- Propeller for a reversible ducted thruster on an underwater vehicle, turning right-handed.
- Duty: 50 N of thrust at 3,500 rpm with at most 0.5 N m, in bursts, both ways.
- Datum: the middle of the duct, positive toward the motor's mount. The duct's throat is 78 mm across.
- It is driven by a motor bell 37 mm across, from -12 to +15 mm. The bell's closed end, at -12 mm, has two M3 threads at 9.5 mm radius. A shaft head 8 mm across stands 1.5 mm out of that end.
- Fixed fairings 42 mm across begin at -18 mm and at +18 mm. The flow should pass smoothly from one to the other.
- Runs flooded in pool water.
- Four a year.

Twisted blades on a deep cup would need supports in a filament print, and four pieces justify no mould. Sintered PA12 powder needs neither.

The cup slips over the motor bell with a 37.3 mm bore and a 2.35 mm wall. At 42 mm outside it continues the fairings' line, with gaps of 2 mm and 1 mm to them. Its 4 mm floor takes two M3 screws and has a recess for the shaft's head.

Three blades of 100 mm pitch reach 76 mm across, leaving 1 mm to the throat. Pitch speed is 5.8 m/s at 3,500 rpm; with slip I expect about 4.1 m/s, which gives some 53 N. The blade sections are ellipses, alike at both edges, since the thruster also runs astern.

At the cup a blade is about 22 mm wide and 3.3 mm thick. Some 17 N acting 10 mm further out bends it with about 7 MPa.

CAD program (build123d, mm):

```python
"""Right propeller."""

import math
from build123d import *

CLEAR = {3: 3.4, 4: 4.5, 5: 5.5, 6: 6.6}
UP = (Align.CENTER, Align.CENTER, Align.MIN)
X = Vector(1, 0, 0)
Z = Vector(0, 0, 1)
DUCT_L = 54
PROP_D = 76
BODY_D = 42
BASE_Z = 18
ROTOR_D = 37
ROTOR_Z = -12
PROP_SCREW_R = 9.5
PROP_END, BLADES, PROP_PITCH = 4, 3, 100
BLADE_ROWS = ((17, 19, 3.6), (28, 27, 2.8), (39, 29, 1.8))  # radius, chord, thickness
SHAFT_HEAD_D = 8
SHAFT_HEAD_L = 1.5


def bore(at, along, d, depth):
    """A hole with a flat end."""
    with Locations(Plane(Vector(at), z_dir=Vector(along))):
        Cylinder(d / 2, depth, align=UP, mode=Mode.SUBTRACT)


hand = 1

with BuildPart() as blade:
    for r, chord, thick in BLADE_ROWS:
        lean = math.atan2(PROP_PITCH, 2 * math.pi * r)
        with BuildSketch(Plane((r, 0, 0), (0, hand * math.cos(lean), math.sin(lean)), X)):
            Ellipse(chord / 2, thick / 2)
    loft()
    Cylinder(PROP_D / 2, DUCT_L, rotation=(0, 0, 180), mode=Mode.INTERSECT)
with BuildPart() as prop:
    with Locations((0, 0, ROTOR_Z - PROP_END)):
        Cylinder(BODY_D / 2, BASE_Z - 1 - ROTOR_Z + PROP_END, rotation=(0, 0, 60), align=UP)
    for k in range(BLADES):
        add(blade.part.rotate(Axis.Z, 360 / BLADES * k))
    bore((0, 0, ROTOR_Z), Z, ROTOR_D + 0.3, DUCT_L)
    bore((0, 0, ROTOR_Z), -Z, SHAFT_HEAD_D + 0.8, SHAFT_HEAD_L + 0.4)
    for s in (-1, 1):
        bore((s * PROP_SCREW_R, 0, ROTOR_Z), -Z, CLEAR[3], PROP_END)

result = prop.part
```
